The middle body of a servomotor holds the stator, carries away its heat and joins the two bearing housings. Distances run from its front face; angles are seen from the rear, with 90 degrees on top.

- Stator: 66.10 to 66.185 mm across, from 16.5 to 58.5 mm, put in from the rear. It has a 3.1 mm notch at 270 degrees, down to 31.75 mm radius. It must stay tight when the body is 100 K warmer.
- Front flange: a 64 mm spigot, 5.5 mm long, with an O-ring; four M4 screws on a 72 mm circle at 45 degrees; a 3 mm dowel at 303 degrees on it.
- Rear housing: its face lies at 72 mm. It has a 69 mm spigot, 7 mm long, with an O-ring; four M4 screws at 64 × 44 mm; a 3 mm dowel 23 mm right and 31 mm below the axis.
- Four M5 × 20 screws with 8.5 mm heads, on a 90 mm circle at 45 degrees, enter the front flange from behind.
- About 60 W to shed; width limit 85 mm; 1,000 a year.

Heat and alignment ask for one aluminium body with all its bores turned in one chucking. It is turned from bar and milled 74 mm square, which needs no casting die.

The stator's bore is 66 mm js7, so the fit is at least 0.085 mm tight. At 100 K the aluminium outgrows the steel by 66 × 11.6 × 10⁻⁶ × 100 = 0.077 mm, and some grip remains. The 64 mm front bore leaves a shoulder that stops the stack, and a hole at 270 degrees takes a guide pin for its notch.

For about the first 39 mm the corners are turned to an 80 mm waist. An M5 head on the 90 mm circle clears it by 0.75 mm. A blend and a 45 degree cone lead back to the square.

At the waist's flats the wall is 4 mm. The front M4 threads lie at the corners, with 2 mm of metal on each side. Lead-in chamfers protect the O-rings.

The part in build123d (millimetres):

```python
"""Motor housing."""

import math
from build123d import *

PITCH = {2.5: 0.45, 3: 0.5, 4: 0.7, 5: 0.8, 6: 1}
edge = 0.3
seal_lead_in = 0.8
ramp_h, ramp_l = 0.1, 0.7  # a step lower than this, between two fits, is a ramp so long
pin_fit = 0.02
dowel_d = 3
dowel_depth = 4.5
guide_l = 5
guide_gap = 0.5
motor_w, motor_corner_d, waist_d, waist_l, waist_blend = 74, 93, 80, 42, 8
housing_l = 72
flange_spigot_d = 64
tie_screw = 4
flange_circle = 72
tie_tap = 12
rear_screw_pitch = (64, 44)
flange_dowel_angle, rear_dowel_at = 303, (23, -31)
rear_spigot_d = 69
rear_spigot_l = 7
blank_extra = 0.8  # a turned blank stands this far beyond its square outline's corners, on the diameter
stator_d = 66
stack_l = 42
stack_z = 16.5
stator_guide = (270, 3)
diagonals = [45 + 90 * k for k in range(4)]


def polar(r, angle):
    return r * math.cos(math.radians(angle)), r * math.sin(math.radians(angle))


def circle_of(d, angles):
    return [polar(d / 2, a) for a in angles]


def corners_of(width, height):
    return [(sx * width / 2, sy * height / 2) for sx, sy in ((1, 1), (-1, 1), (-1, -1), (1, -1))]


def stepped(start, *steps, chamfer=edge, mouth=None, bore=False):
    """The (radius, z) corners of a stepped shaft or bore; a step is (diameter, the z where it ends). Every outer corner is chamfered, those at the ends by mouth."""
    way, points = -1 if bore else 1, []
    for k, (d, end) in enumerate(steps):
        for neighbour, z, inward in ((k - 1, start, 1), (k + 1, end, -1)):
            c = min(chamfer, way * (d - steps[neighbour][0]) / 2) if 0 <= neighbour < len(steps) else mouth or chamfer
            c = c if d else 0
            points += [(d / 2 - way * c, z), (d / 2, z + inward * (ramp_l if c < ramp_h else c))][::inward] if c > 0 else [(d / 2, z)]
        start = end
    return [p for p, q in zip(points, [None, *points]) if q is None or math.dist(p, q) > 1e-6]


def drilled_depth(size, depth):
    """How deep the core hole goes under a thread of that depth."""
    return depth + 2 * PITCH[size]


cone_l = (motor_corner_d + blank_extra - waist_d) / 2
housing_outside = [(waist_d / 2, 0), (waist_d / 2, waist_l), (waist_d / 2 + cone_l, waist_l + cone_l), (waist_d / 2 + cone_l, housing_l)]
housing_inside = stepped(0, (flange_spigot_d, stack_z), (stator_d, housing_l - rear_spigot_l - guide_gap), (rear_spigot_d, housing_l), mouth=seal_lead_in, bore=True)
stator_guide_z = stack_z + stack_l - stator_guide[1]
flange_holes = circle_of(flange_circle, diagonals)
flange_dowel_at = polar(flange_circle / 2, flange_dowel_angle)
rear_holes = corners_of(*rear_screw_pitch)
DOWN = (Align.CENTER, Align.CENTER, Align.MAX)
OVER = Rot(0, 180, 0)


def section(outside, inside=None):
    """The half section of a turned piece, on the XZ plane."""
    inside = inside or [(0, outside[0][1]), (0, outside[-1][1])]
    with BuildSketch(Plane.XZ) as sketch:
        with BuildLine():
            Polyline(*outside, *inside[::-1], close=True)
        make_face()
    return sketch.sketch


def on_face(points, z, front=False):
    """Places for holes in the face at z, which looks to the rear or to the front."""
    return Locations(*(Pos(x, y, z) * (OVER if front else Rot(0, 0, 0)) for x, y in points))


def radial(z, angle, r, aside=0):
    """A place at radius r whose z points away from the axis."""
    return Rot(0, 0, angle) * Pos(r, aside, z) * Rot(0, 90, 0)


def blind_hole(d, depth):
    Cylinder(d / 2, depth, align=DOWN, mode=Mode.SUBTRACT)


def tapped_hole(size, depth):
    blind_hole(size, depth)
    blind_hole(size - PITCH[size], drilled_depth(size, depth))


def cut_square(width, corner_d):
    """A square whose corners are cut by a circle."""
    with BuildSketch() as sketch:
        Rectangle(width, width)
        Circle(corner_d / 2, mode=Mode.INTERSECT)
    return sketch.sketch


with BuildPart() as part:
    revolve(section(housing_outside, housing_inside), Axis.Z)
    fillet(part.edges().filter_by(GeomType.CIRCLE).filter_by_position(Axis.Z, waist_l - edge, waist_l + edge), waist_blend)
    extrude(cut_square(motor_w, motor_corner_d), housing_l, mode=Mode.INTERSECT)
    with on_face(flange_holes, 0, front=True):
        tapped_hole(tie_screw, tie_tap)
    with on_face([flange_dowel_at], 0, front=True):
        blind_hole(dowel_d - pin_fit, dowel_depth + 1)
    with on_face(rear_holes, housing_l):
        tapped_hole(tie_screw, tie_tap)
    with on_face([rear_dowel_at], housing_l):
        blind_hole(dowel_d - pin_fit, dowel_depth + 1)
    with Locations(radial(stator_guide_z, stator_guide[0], motor_w / 2)):
        blind_hole(dowel_d - pin_fit, guide_l)

result = part.part
```
